The right wing of a small aircraft ends in a blade that hangs down as an end plate. In a bad landing it meets the grass first, and must come off without harming the wing.

Datum: trailing edge of the blade's flat inner face, at the wing; x forward, y down, z outboard.

- The wing's end is 205 mm long. It has a 3.3 mm peg hole at x = 176 and a slot at 92, both at z = 3.6, and a recess 24.6 mm wide at x = 135, which narrows beyond 17 mm inboard to 12.6 at 39. The recess's roof is at y = -1.5, and has an M3 thread 14 mm inboard, facing down.
- A two-pole plug, 7 x 4.5 mm, sits at x = 158, z = 4.5.
- A navigation light, 16 mm high and 5 deep, faces forward 30 mm below the wing.
- A 1.5 mm wearing shoe covers the lower end.
- Nothing may hang lower than y = 230.
- Air load 8 N at mid-height; it must release below 35 N at its end.
- 20 a year.

The joint decides this part. Two 3 mm pegs and a tongue place it, and a single nylon M3 screw holds it. The screw is meant to fail first, at an estimated 28 N sideways on the blade's end, which pulls it with 28 x 206 / 25 = 231 N. The 28 N is far above the 8 N of air load at half the height, and has to be tested. Grass drags the end aft, though. With a flat top the blade would tip on its trailing edge, 135 mm behind the screw, and hold to about 231 x 135 / 206 = 151 N, against a limit of 35 N. So the top slopes away behind x = 110, to 9 mm at the trailing edge, and a wedge of soft foam, bonded to the blade alone, fills the gap. The blade then tips 25 mm behind the screw and lets go at about 28 N aft too. The ridge where the slope starts runs forward to x = 126 at the outside. Square across, its outer corner would lie 35 mm from the screw, and a drag aft and outward would need 231 x 35 / 206 = 39 N; as it runs, its farthest point is the inner end, at 29 mm, which gives 33 N. The rear peg reaches only 2 mm into its slot, which is 3.5 mm deep, as it rises by 18 x 9 / 110 = 1.5 mm when the blade tips. The screw can stretch by 25 x 9 / 110 = 2 mm at most before the trailing edge meets the wing, and must part within that. The release aft, and aft and outward, has to be tested as well. The tongue is 6.5 mm thick around the screw, whose head sits in it on a 3 mm seat, and thins beyond.

The blade reaches 206 mm down with its shoe, and tapers from a 205 mm chord to 126. It is sintered in PA12 as a hollow shell with a 0.72 mm skin. A 1.2 mm web runs down from the tongue, with thicker skin beside it that narrows to almost nothing 110 mm down, as the bending does. Two ribs hold the skins apart.

Openings in the top, both ribs and the lower end lie in line, so every cell empties of powder. Wing, foam and shoe cover them afterwards. Pockets take the light and its plug.

The part in build123d (millimetres):

```python
"""Right wing tip."""

import math
from dataclasses import dataclass
from functools import cache
from build123d import *

SKIN = 0.7
BOND = 0.1  # glue line
TIP_CHORD, TIP_END, TIP_END_CHORD, TIP_END_RAKE, TIP_SLIM = 205, (-66, 206), 126, 3, 0.65
TIP_SOLE = Pos(*TIP_END) * Rot(0, 0, TIP_END_RAKE)  # the tip's end, from its trailing edge
TRAILING_EDGE = 0.9


@dataclass(frozen=True)
class Panel:
    """A straight-tapered panel of NACA four-digit section; root and tip are (leading edge, trailing edge, thickness)."""

    span: float
    root: tuple
    tip: tuple
    camber: float = 0

    def row(self, y):
        return [a + (b - a) * y / self.span for a, b in zip(self.root, self.tip)]

    def point(self, y, t):
        """Round the section: t runs from -1 at the trailing edge below, through 0 at the nose, to 1 above."""
        front, rear, thick = self.row(y)
        s = t * t
        half = 5 * thick * (0.2969 * abs(t) - 0.126 * s - 0.3516 * s**2 + 0.2843 * s**3 - 0.1036 * s**4) + TRAILING_EDGE / 2 * s
        return Vector(front + (rear - front) * s, y, 4 * self.camber * (rear - front) * s * (1 - s) + math.copysign(half, t))

    def skin(self, x, y, side):
        front, rear, _ = self.row(y)
        return self.point(y, side * math.sqrt((x - front) / (rear - front))).Z

    def mid(self, x, y):
        return Vector(x, y, (self.skin(x, y, 1) + self.skin(x, y, -1)) / 2)

    def solid_edge(self, y, wall):
        """How far ahead of the trailing edge the room inside ends."""
        front, rear, thick = self.row(y)
        return (2 * wall + 1.2 - TRAILING_EDGE) * (rear - front) / (2.3 * thick) if wall else 0

    def section(self, y, wall=0):
        front, rear, _ = self.row(y)
        last = math.sqrt(1 - self.solid_edge(y, wall) / (rear - front))
        points = []
        for k in range(-14, 15):
            t = last * k / 14
            along = (self.point(y, t + 1e-4) - self.point(y, t - 1e-4)).normalized()
            points.append(self.point(y, t) + Vector(along.Z, 0, -along.X) * wall)
        return closed(points)

    def form(self, y0, y1, wall=0):
        return Solid.make_loft([self.section(y0, wall), self.section(y1, wall)], ruled=True)


WING_PANEL = Panel(586, (-312, 0, 37.5), (-203, 0, 24.5), camber=0.02)  # the wing, whose upper side shapes the tip's outside
EAR = 3  # every M3 x 8 screw clamps this much
PEG_D = 4
PEG_LENGTH = 6
SMALL_PEG_D = 3
SHOE = 1.5
TIP_SHOE_X = -111
TIP_SHOE_TOE = (20, 45, 1.5)
TIP_LOCK = Pos(-135, -1.5, -14) * Rot(-90, 0, 0)  # in the tip's frame: the seat of its tongue under the wing
TIP_TONGUE, TIP_REACH, TIP_CONNECTOR = 24, 25, (7, 4.5, 6)
TIP_PEGS, TIP_LEAD = [Pos(x, 0, 3.6) * Rot(90, 0, 0) for x in (-176, -92)], Pos(-158, 0, 4.5) * Rot(90, 0, 0)
TIP_RIBS, TIP_WAY = (70, 140), (0.9, 5)  # every cell opens to both ends, by ways between these heights above the flat face
TIP_SLOPE = (-110, 9, 1.5)  # the top slopes away behind a ridge: its x at the flat face, the fall at the trailing edge, and the ridge's run forward per mm outward
LIGHT = Pos(-TIP_CHORD, 0, 2.6) * Rot(0, 0, -4) * Pos(0, 30, 0)  # in the tip's frame


def curve(points, tangents=None):
    return Edge.make_spline(points, tangents, parameters=list(range(len(points))), scale=False)


def closed(points, tangents=None):
    return Wire([curve(points, tangents), Edge.make_line(points[-1], points[0])])


def block(x0, x1, y0, y1, z0, z1):
    return Solid.make_box(x1 - x0, y1 - y0, z1 - z0, Plane((x0, y0, z0)))


def steps(a, b, count):
    return [a + (b - a) * k / (count - 1) for k in range(count)]


def tip_line(chord, wall=0):
    """The hanging tip is flat inside, and curved outside like the wing's top."""
    share = chord / -WING_PANEL.tip[0]
    points = [WING_PANEL.point(WING_PANEL.span, t) for t in (steps(0.15, 0.95, 15) if wall else steps(0.06, 0.998, 15))]
    return [Vector(p.X * share, 0, TIP_SLIM * (p.Z * share + 0.9 * (1 + p.X / -WING_PANEL.tip[0])) - wall * (1.02 + 0.15 * (p.X / WING_PANEL.tip[0]) ** 20)) for p in points]


def tip_form(wall=0):
    """In the tip's frame: the blade down to its shoe, or the room in it."""

    def section(chord):
        line = tip_line(chord, wall)
        return Wire([curve(line), *Wire.make_polygon([line[-1], (line[-1].X, 0, wall), (line[0].X, 0, wall), line[0]], close=False).edges()])

    blade = Solid.make_loft([Pos(0, 1.2 * wall, 0) * section(TIP_CHORD), TIP_SOLE * section(TIP_END_CHORD)], ruled=True)
    inset = SHOE + BOND + 1.2 * wall
    radius = TIP_SHOE_TOE[0] + SHOE / 2 - inset
    under = block(TIP_SHOE_X - 60, 10, -inset - radius + 3, 5, -1, 20).cut(rounded_block(TIP_SHOE_X - radius, 40, -80, -inset, -2, 21, radius))
    ridge, fall, skew = TIP_SLOPE
    corners = [(1.5 * ridge, -0.5 * fall), (-0.5 * ridge, -0.5 * fall), (-0.5 * ridge, 1.5 * fall)]
    gap = prism([(x + skew, y + 1.2 * wall, -1) for x, y in corners], (-22 * skew, 0, 22))  # for the foam: a blade that is dragged aft tips on the ridge
    return blade.cut(TIP_SOLE * under, gap)


ALONG_X = Rot(0, 90, 0)
CUT = Mode.SUBTRACT


def pin(place, d, z0, z1):
    return Solid.make_cylinder(d / 2, z1 - z0, Plane(place * Pos(0, 0, z0)))


def turned(place, profile):
    """A body of revolution about the place's z, through (radius, z) corners."""
    return place * Solid.revolve(Face(Wire.make_polygon([(r, 0, z) for r, z in profile])), 360, Axis.Z)


def peg(place, d=PEG_D, length=PEG_LENGTH, root=0.5):
    return turned(place, [(0, -root), (d / 2, -root), (d / 2, length - 0.6), (d / 2 - 0.6, length), (0, length)])


def prism(outline, way):
    return Solid.extrude(Face(outline if isinstance(outline, Wire) else Wire.make_polygon(outline)), way)


def rounded_block(x0, x1, y0, y1, z0, z1, radius):
    solid = block(x0, x1, y0, y1, z0, z1)
    return solid.fillet(radius, solid.edges().filter_by(Axis.Z))


def pocket(connector, z0, z1, play=BOND):
    a, b = (size / 2 + play for size in connector[:2])
    return block(-a, a, -b, b, z0, z1)


def tip_tongue(grow, z0, z1):
    """In the tip's frame: the outline of its tongue, which tapers beyond the screw."""
    side = [(TIP_TONGUE / 2 + grow, TIP_LOCK.position.Z - min(grow, 0.4)), (TIP_TONGUE / 2 + grow, 3), (TIP_TONGUE / 4 + grow, TIP_REACH + grow)]
    return TIP_LOCK * prism([(x, y, z0) for x, y in (*side, *((-x, y) for x, y in side[::-1]))], (0, 0, z1 - z0))


@cache
def make_right_wing_tip():
    """In the tip's frame, whose x runs aft: the brief's x is negative here.
    It hangs under the wing's end on two pegs and a tongue, whose nylon screw breaks first if the tip is pushed sideways or dragged aft:
    at about 28 N either way on its end. The light's plug then pulls apart. The ways that let the powder out lie in line,
    from the top, which wing and foam cover, through both ribs to the end, which the shoe covers."""
    (low, high), (front, rear) = TIP_WAY, TIP_PEGS
    with BuildPart() as room:
        add(tip_form(SKIN + 0.02))
        add([block(-250, 10, y, y + SKIN, -5, 20).cut(*(block(a, b, y - 1, y + 2, low, high) for a, b in ((-178, -142), (-128, -101), (-97, -60)))) for y in TIP_RIBS], mode=CUT)
        spar = TIP_LOCK.position.X
        flanges = prism([(spar - TIP_TONGUE / 2 - 3, 0, -2), (spar + TIP_TONGUE / 2 + 3, 0, -2), (spar + 1, 110, -2), (spar - 1, 110, -2)], (0, 0, 20)).cut(tip_form(2 * SKIN))
        add([block(spar - 0.6, spar + 0.6, 0, 180, -5, 20), flanges], mode=CUT)
        add([TIP_LOCK * block(-TIP_TONGUE / 2, TIP_TONGUE / 2, -30, 0, 0, 9), LIGHT * block(-5, 7, -10, 10, -5, 10), TIP_LEAD * pocket(TIP_CONNECTOR, -4, 0, 1)], mode=CUT)
    with BuildPart() as tip:
        add(tip_form())
        add(room.part, mode=CUT)
        taper = TIP_LOCK * prism([(-TIP_TONGUE, y, z) for y, z in ((4, 2 * EAR + 0.5), (TIP_REACH + 1, 2.5), (TIP_REACH + 1, 10), (4, 10))], (2 * TIP_TONGUE, 0, 0))
        add([tip_tongue(0, 0, 2 * EAR + 0.5).cut(taper), peg(front, SMALL_PEG_D, 3), peg(rear, SMALL_PEG_D, 2, 2.6)])  # the rear peg stands on the slope, and is short, so that it can rise in its slot
        add([pin(TIP_LOCK, 3.6, -1, 5), pin(TIP_LOCK, 6.6, EAR, 10), TIP_LEAD * pocket(TIP_CONNECTOR, -6, 1)], mode=CUT)
        add([LIGHT * block(-5, 5.1, -8.1, 8.1, -5, 10), LIGHT * pin(Pos(0, 0, -0.6) * ALONG_X, 1.8, 0, 9)], mode=CUT)
        add([block(a, b, -1, 6.5, low, top) for a, b, top in ((-187, -181, high), (-171, -165, high + 2), (-106, -97, high + 3), (-87, -58, high))], mode=CUT)  # clear of the ridge
        add([TIP_SOLE * block(a, b, -SHOE - 1.5, 0, low, high) for a, b in ((-98, -76), (-70, -50))], mode=CUT)
    return tip.part


result = make_right_wing_tip()
```
